The gripping part of a foot on a toy that walks up windows. It also has to seal and open a vent valve. Heights count from the glass.

- Above it sits a rigid bell, 27 mm inside, rim at 2.3 mm, with a neck of 11.2 mm bore and a roof at 11.7 mm. Eight ribs under its skirt press the cup flat; their lower edges fall from 4.3 mm, at 6.6 mm from the axis, to 2.7 mm, at 12.5 mm from it.
- From the roof a 6.2 mm guide hangs down to 7.9 mm. It carries three barbs, 8.2 mm across, with flat tops at 9.55 mm.
- Through the middle passes a plug of 5.2 mm diameter. Shut, its smooth land lies from 5.9 to 6.7 mm, with a 0.1 mm ridge just below, then a grooved nose down to 3.8 mm. The plug rises 1.2 mm to vent.
- Hold at least 2 N at 0.1 bar, on clean glass.
- A child pushes it in from below, wetted, without tools; it stays in when the foot lifts.
- 240,000 a year.

Grip, seal and click all want something soft, so the cup is one TPE moulding of about 40 Shore A. It is 25.4 mm across, which fits inside the bell; its hollow is 24.4 mm across at the glass, and 468 mm² at 0.1 bar holds 4.7 N. The hollow is 2.5 mm deep and the edge thin, so it lies down on the glass easily.

The valve is a sleeve in the middle, 5.7 mm in bore and 0.6 mm thick, with a bead of 4.9 mm inside. On the 5.2 mm land that is 0.15 mm of squeeze a side. When the plug rises, the bead slides over the ridge onto the grooved nose and air gets in.

The fastening is kept well above the valve, so that it cannot distort the bead. The stem's top has an inward lip, 0.6 mm deep and 2 mm high, that clicks over the barbs. The stem narrows outside from 11 to 9.8 mm there, to give the lip room to spread. The lip is an undercut, but soft enough to strip off its core pin.

The part in CadQuery (millimetres):

```python
"""Suction cup. Soft, 40 Shore A; it flattens by 2 before the bell's ribs land on it."""

import math
import cadquery as cq

CORE_DRAFT = 0.6  # degrees; only the default of lean(), for the cup's drafted walls take LEAST_DRAFT
LEAST_DRAFT = 0.5  # walls that must stay square, degrees
CUP_D, CUP_LIP, CUP_RISE, STEM_D, STEM_LOW, STEM_TOP = 25.4, 0.6, 2.5, 11, 4, 11.7
STEM_BORE, STEM_END_D, STEM_TAPER = 8.2, 9.8, 8.5  # from that height the stem narrows, so that its top has room to spread
LIP_W, LIP_H, LIP_LEAD = 0.6, 2, (0.5, 1)  # a lip inside the stem's top clicks over three barbs on the bell's guide, far above the valve
CHAMBER_D, SHELF = 7.6, (3.2, 4.2)
SLEEVE_D, SLEEVE_T, SLEEVE_TOP, BEAD = 5.7, 0.6, 6.5, (5.6, 6.05, 6.2)  # the valve's soft sleeve and the heights of its bead
LAND_D = 5.2
BEAD_SQUEEZE = 0.15


def lean(length, angle=CORE_DRAFT):
    """What a drafted wall moves over that length."""
    return abs(length) * math.tan(math.radians(angle))


r, stem, hollow, room, sleeve, bead = CUP_D / 2, STEM_D / 2, STEM_BORE / 2, CHAMBER_D / 2, SLEEVE_D / 2, LAND_D / 2 - BEAD_SQUEEZE
root, lip, lip_low = stem + lean(STEM_TAPER - STEM_LOW, LEAST_DRAFT), hollow - LIP_W, STEM_TOP - LIP_H
cup = (
    cq.Workplane("XZ")
    .moveTo(r - 0.5, 0)
    .threePointArc((r * 0.64, CUP_RISE * 0.68), (room, CUP_RISE))
    .polyline(
        [(room, SHELF[0]), (sleeve, SHELF[0]), (sleeve, BEAD[0]), (bead, BEAD[1]), (bead, BEAD[2]), (sleeve - 0.1, SLEEVE_TOP), (sleeve + SLEEVE_T, SLEEVE_TOP),
         (sleeve + SLEEVE_T, SHELF[1]), (hollow - lean(lip_low - SHELF[1], LEAST_DRAFT), SHELF[1]), (hollow, lip_low), (lip, lip_low), (lip, STEM_TOP - LIP_LEAD[1]),
         (lip + LIP_LEAD[0], STEM_TOP), (STEM_END_D / 2, STEM_TOP), (stem, STEM_TAPER), (root, STEM_LOW)],
        includeCurrent=True,
    )
    .threePointArc((r * 0.72, CUP_RISE), (r, CUP_LIP))
    .lineTo(r, 0)
    .close()
    .revolve(360, (0, 0, 0), (0, 1, 0))
)

result = cup
```
